- A handrail slides up and down in a round post and must not turn. This part stands inside the post and guides it.
- Datum: the floor under the post; heights from there.
- Lower holder: plug fixed in the post from 435 to 475, with a 25.2 square hole.
- Sliding ring on the rail's tube: the same square hole, 30 long. Its lower face moves between 480 and 700.
- Above the ring, the rail's tube has a bore of 37 and passes over this part.
- A coiled cable of 4 mm cord runs up the middle, for a stop button.
- Load: 170 N m of twist, from 200 N sideways on a grip 835 from the post. A clamp holds the rail once set.
- 120 a year.

The part needs a square outside, a hollow inside and resistance to twist. Square box tube has all three as bought: 25 × 25 × 3 in S235, zinc-plated, sawn to length. Both ends are then deburred inside and out, because the stop button's cable moves against the rims as the rail slides.

Ordinary structural tube may be 0.5 mm over or under size, which is too much for the 25.2 holes. Order precision tube, and use only lengths that measure 24.9 to 25.1 across the flats, over the zinc.

It runs from 435 to 735 mm. The bottom 40 mm is glued into the plug, and the top stands 5 mm above the ring at its highest, so the ring is fully engaged at both ends of its travel. The corners, with their 4 mm radius, measure 32 mm across and clear the 37 mm bore. The cable has 19 mm inside.

In torsion, 170 N m gives about 59 MPa in the 3 mm wall. The 0.2 mm of play in the ring lets the unclamped rail turn about 0.7° each way, some 10 mm at the grip; with tube of 24.9 it is 1.0° and 15 mm. The clamp takes that up.

The model, in CadQuery:

```python
"""Rail key. It stands in the post and keeps the riser from turning; the cable runs through it."""

import cadquery as cq

RAIL_KEY = (25, 25, 3, 4)
KEY_SPAN = (435, 735)

w, h, wall, r = RAIL_KEY
low, high = KEY_SPAN

outer = cq.Sketch().rect(w, h).vertices().fillet(r)
inner = cq.Sketch().rect(w - 2 * wall, h - 2 * wall).vertices().fillet(r - wall)

result = (
    cq.Workplane("XY", origin=(0, 0, low))
    .placeSketch(outer)
    .extrude(high - low)
    .cut(cq.Workplane("XY", origin=(0, 0, low)).placeSketch(inner).extrude(high - low))
)
```
